- This is the outer side plate of a track frame on a firefighting robot. Its inner face stands 80 mm from the inner plate's.
- Datum: mid-length of the track, on the axle line; forward is negative, up is positive.
- Roller axles, M10 screws: (±107, -76), (±321, -76), (0, 76).
- Idler axle: (-525, 0), moving 20 mm back; its screw heads are 16 across.
- Spring abutment at -152 to -142. M20 setting nuts, turned by spanner, sit ahead of -290 and behind -142.
- The frame is screwed to the hull through the inner plate, at ±172 and ±256, heights -48 and -78. Washers are 20 across and go in from outside.
- Welded neighbours: a tube from -76 to 280, 40 high; webs at ±214, height -65; slide rails from -540 to -340 at heights ±26; a tie at -350, height 42; outside, guard posts at ±122, heights -46 and 82.
- The track's guide horns leave heights -110 to 110 free.
- At full recoil the spring puts 3.1 kN into this plate. Mud packs in. Make 200 a year.

Nearly everything here is a hole in the right place, so the plate is laser-cut from 4 mm S235 and welded to its neighbours.

It spans heights -100 to 100, which leaves 10 mm to the guide horns. The nose has a 20 mm slot, open at the front, where the idler's screw heads slide.

Eight 22 mm holes let washer, screw and key through to the inner plate. Two 30 × 90 windows stand at the setting nuts, so the track can be tensioned with a spanner. A 130 × 50 slot low in the middle lets mud fall out.

The windows cost strength, so the plate is kept deep above them. Behind the abutment 200 - 90 = 110 mm of height is left: 3.1 kN / (110 × 4) = 7 MPa. The top edge also rises to give the upper rail and the tie a land for their welds.

The part in CadQuery (millimetres):

```python
"""Outer cheek. x runs rearward from the track's mid-length and y up from the ground, so the axle line lies at y = 174."""

import cadquery as cq

SIDES = (1, -1)  # left, right
CLEAR = {3: 3.4, 4: 4.5, 5: 5.5, 6: 6.6, 8: 9, 10: 11, 12: 13.5, 20: 21}  # their clearance holes
LINK = 84
LINKS = 35
TEETH = 10
TRACK_IN = 126
TRACK_OUT = 174
AXLE_Y, AXLE_Z = (LINKS - TEETH) * LINK / 4, TRACK_OUT
ROLLER_D = 100
ROLLER_STEP = 214
ROLLERS = [(k * ROLLER_STEP, AXLE_Z - TRACK_IN + ROLLER_D / 2) for k in (-1.5, -0.5, 0.5, 1.5)] + [(0, AXLE_Z + TRACK_IN - ROLLER_D / 2)]
CHEEK_T = 4
CROSS_Z = 120
PAD_SCREWS = [(s * 42, z) for s in SIDES for z in (6, -24)]  # low, so that they pass under the recoil spring
PAD_ACCESS = 22  # their holes in the outer cheek: the bearing housing alone locates a track frame
YOKE_T = 10
RECOIL = 20
SLOT_W = 20
SPRING_L = 132
SPRING_Y = -284  # both setting nuts stand clear of the rollers
ABUTMENT_Y = SPRING_Y + SPRING_L

nose, tail, low = -AXLE_Y - 30, ROLLERS[3][0] + 34, ROLLERS[0][1] - 24
top, hump = AXLE_Z + 32, ROLLERS[4][1] + 24
lip = top + 2  # land for the weld over the upper rail
# The outer cheek is deeper over its spanner windows.
brow = [(-330, hump - 12), (-420, lip)]

cheek = (
    cq.Workplane("XY")
    .polyline([(nose, AXLE_Z - 34), (-tail - 70, AXLE_Z - 44), (-tail, low), (tail, low), (tail, top), (200, top), (140, hump), (-140, hump), *brow, (nose, lip)])
    .close()
    .extrude(CHEEK_T)
    .edges("|Z")
    .fillet(12)
)

holes = (
    cq.Workplane("XY")
    .pushPoints([(-AXLE_Y + RECOIL - 40, AXLE_Z)])
    .slot2D(80 + SLOT_W, SLOT_W)  # clears the heads of the idler's screws
    .pushPoints(ROLLERS)
    .circle(CLEAR[10] / 2 - 0.3)
    .pushPoints([(s * ROLLER_STEP + y, CROSS_Z + z) for s in SIDES for y, z in PAD_SCREWS])
    .circle(PAD_ACCESS / 2)  # the outer cheek lets washer, screw and key through
    .pushPoints([(0, CROSS_Z - 3)])
    .slot2D(130, 50)  # mud falls out here
    .pushPoints([(s * 62, hump - 42) for s in SIDES])
    .circle(22)
    .extrude(CHEEK_T)
)

windows = (
    cq.Workplane("XY")
    .pushPoints([(SPRING_Y - 12, AXLE_Z + 16), (ABUTMENT_Y + YOKE_T + 18, AXLE_Z + 16)])
    .rect(30, 90)
    .extrude(CHEEK_T)
    .edges("|Z")
    .fillet(8)
)

result = cheek.cut(holes).cut(windows)
```
